The handle of a drive carrier turns on this pin. Datum: the pin's mid-length.

Two plastic ears hold it. Their holes are 2.15 mm, and they reach from 5.3 to 7.5 mm above and below the datum. The pin should end flush with their outer faces and turn in them freely, without pressing on the plastic. Between them sits the zinc hub of the handle, 10.3 mm high, with a drilled 2.0 mm bore; its thickest part reaches 3 mm either side of the datum. The pin must stay fixed in the hub for 500 swaps.

It goes in from above, through the upper ear, as the last step of assembly. A hard pull on the open handle loads it with 290 N at the hub, shared by both ears. The upper end can be seen in use, in indoor air. We need 200,000 a year.

Each ear carries 145 N, and its middle lies 1.25 mm beyond the hub's end. There a 2 mm pin bends at 145 × 1.25 / 0.785 = 231 MPa. Cold-drawn 304 stainless wire bears that, and it keeps its visible end bright without plating.

The pin is 15 mm long, flush with both ears. Its plain ends are 2.0 in 2.15 holes, so they turn freely and put no press stress on the plastic. The grip comes from a knurled band in the middle, 4 mm long and 2.1 over its crests. It still passes the upper ear's hole, then bites into the hub's 2.0 bore, inside the hub's thickest part.

At this number the pin is cropped from wire and headed, and the knurl is rolled. Both ends have the same 0.2 mm chamfer, so it can be fed either way round.

The part in OpenSCAD (millimetres):

```openscad
// Pivot pin. Z points up; the origin is the centre of the upper end, 7.5 mm above the pin's mid-length.

$fn = 96;

PLAY = 0.1;
HEIGHT = 15;
PIN_D = 2;
KNURL_D = 2.1;
KNURL_L = 4;

module pin() {
    r = PIN_D / 2;
    c = 2 * PLAY;  // chamfer at both ends

    rotate_extrude()
        polygon([
            [0, -HEIGHT],
            [r - c, -HEIGHT],
            [r, -HEIGHT + c],
            [r, -c],
            [r - c, 0],
            [0, 0]
        ]);
}

module knurl() {
    translate([0, 0, -HEIGHT / 2])
        cylinder(d = KNURL_D, h = KNURL_L, center = true);
}

union() {
    pin();
    knurl();
}
```
